A strap holds the user's shoe on each pedal of an exerciser and must be changed between two lengths by hand. The pedal is 95 mm long across the foot, with its tread's ends 13 mm above the spindle's axis; on each end face, level with that axis and 18 mm to either side of it, are two studs with a neck 4.5 mm thick and 2.2 mm long under a 7.5 mm round head, while a 21 mm plug enters the middle of the outer face, the underside of its 26 mm cap standing 2.6 mm off that face, and a 19.2 mm ring enters the middle of the inner. At least 60 mm must stay free over the tread at the longer setting, the foot pulls up with at most 33 N (3.3 N m of brake torque on a 100 mm crank), and 200,000 a year are needed.

Buttoning over the studs needs no buckle, but the holes must stretch from 4.5 to 7.5 mm. That calls for a soft TPE, moulded 2 mm thick to suit the studs' necks.

It is moulded in its bow, 95 mm wide inside, so it stands open for a foot instead of lying on the tread. The crown is 66.5 mm above the tread's ends.

The outer tail has two pairs of holes, 16 mm apart, for the two lengths. Its slot, 21.5 mm wide and 39.5 mm long, clears the plug at either setting. The inner tail has one pair and a 23.5 mm hole round the ring. The tails are up to 50 mm wide, to leave material outside the studs, and the strap narrows to about 37 mm over the foot. The pull of 33 N is shared by two sides, so stress is low. A bead along the edge and rims round the slot and spare holes resist tearing.

CAD program (FreeCAD, mm):

```python
"""Strap."""

import math

import FreeCAD as App
import Part
from FreeCAD import Vector

PEDAL_L = 95
BUTTON_X = 18
BUTTON_D = 4.5
STRAP_T, STRAP_TOP, STRAP_TAIL, STRAP_STEP, STRAP_SLOT, BEAD, RIM_W, RIM_H = 2, 81.5, 20, 16, 21.5, 0.8, 1.3, 0.4
STRAP_EDGE = [(25.5, -STRAP_TAIL, 7), (22.5, 24, 60), (18.8, 44, 60), (18.3, STRAP_TOP + 5, 0)]  # half width, z, corner radius
CAP_D = 26


def outline(corners):
    """A wire through corners (x, z, radius)."""
    points = [Vector(x, 0, z) for x, z, _ in corners]
    starts, ends, arcs = [], [], []
    for i, (_, _, radius) in enumerate(corners):
        point = points[i]
        start = end = point
        arc = []
        if radius:
            back = (points[i - 1] - point).normalize()
            ahead = (points[(i + 1) % len(points)] - point).normalize()
            half = back.getAngle(ahead) / 2
            start = point + back * (radius / math.tan(half))
            end = point + ahead * (radius / math.tan(half))
            middle = point + (back + ahead).normalize() * (radius / math.sin(half) - radius)
            arc = [Part.Arc(start, middle, end).toShape()]
        starts.append(start)
        ends.append(end)
        arcs.append(arc)
    edges = []
    for i, start in enumerate(starts):
        edges += [Part.makeLine(ends[i - 1], start)] + arcs[i]
    return Part.Wire(edges)


def both_sides(corners):
    return corners + [(-x, z, r) for x, z, r in reversed(corners) if x]


def strap_arch(thick):
    """The room under the strap, grown by thick."""
    r = PEDAL_L / 2 + thick
    x = -2 * CAP_D
    z = STRAP_TOP - STRAP_T - PEDAL_L / 2
    bottom = -2 * STRAP_TAIL
    arc = Part.Arc(Vector(x, r, z), Vector(x, 0, z + r), Vector(x, -r, z)).toShape()
    legs = Part.makePolygon([Vector(x, -r, z), Vector(x, -r, bottom), Vector(x, r, bottom), Vector(x, r, z)])
    return Part.Face(Part.Wire([arc] + legs.Edges)).extrude(Vector(4 * CAP_D, 0, 0))


def through(wire):
    """The wire's inside, drawn out along the whole pedal."""
    return Part.Face(wire).translated(Vector(0, -PEDAL_L, 0)).extrude(Vector(0, 2 * PEDAL_L, 0))


def rounded(width, height, radius):
    return Part.Face(outline(both_sides([(width / 2, -height / 2, radius), (width / 2, height / 2, radius)])))


def pin(x, y, z, radius, length):
    """A cylinder along y, from y to y + length."""
    return Part.makeCylinder(radius, abs(length), Vector(x, y, z), Vector(0, math.copysign(1, length), 0))


edge = outline(both_sides(STRAP_EDGE))
strap = strap_arch(STRAP_T + BEAD).common(through(edge))

# a bead stays along the edge
strap = strap.cut(through(edge.makeOffset2D(-1.8)).cut(strap_arch(STRAP_T)))
strap = strap.cut(strap_arch(0))

# rims round the slot and the spare holes
slot_z = STRAP_STEP / 2 + 1
slot_rim = (
    rounded(STRAP_SLOT + 2 * RIM_W, STRAP_SLOT + STRAP_STEP + 2 + 2 * RIM_W, 8 + RIM_W)
    .translated(Vector(0, -PEDAL_L / 2, slot_z))
    .extrude(Vector(0, -(STRAP_T + RIM_H), 0))
)
strap = strap.fuse(slot_rim)
for x in (-BUTTON_X, BUTTON_X):
    strap = strap.fuse(pin(x, -PEDAL_L / 2, STRAP_STEP, BUTTON_D / 2 + RIM_W, -(STRAP_T + RIM_H)))
strap = strap.removeSplitter()

# outer end: a slot for the cap, and holes for two lengths
strap = strap.cut(
    rounded(STRAP_SLOT, STRAP_SLOT + STRAP_STEP + 2, 8)
    .translated(Vector(0, 0, slot_z))
    .extrude(Vector(0, -PEDAL_L, 0))
)
for x in (-BUTTON_X, BUTTON_X):
    for z in (0, STRAP_STEP):
        strap = strap.cut(pin(x, 0, z, BUTTON_D / 2, -PEDAL_L))

# inner end
strap = strap.cut(pin(0, 0, 0, STRAP_SLOT / 2 + 1, PEDAL_L))
for x in (-BUTTON_X, BUTTON_X):
    strap = strap.cut(pin(x, 0, 0, BUTTON_D / 2, PEDAL_L))

result = strap.removeSplitter()
Part.show(result)
```
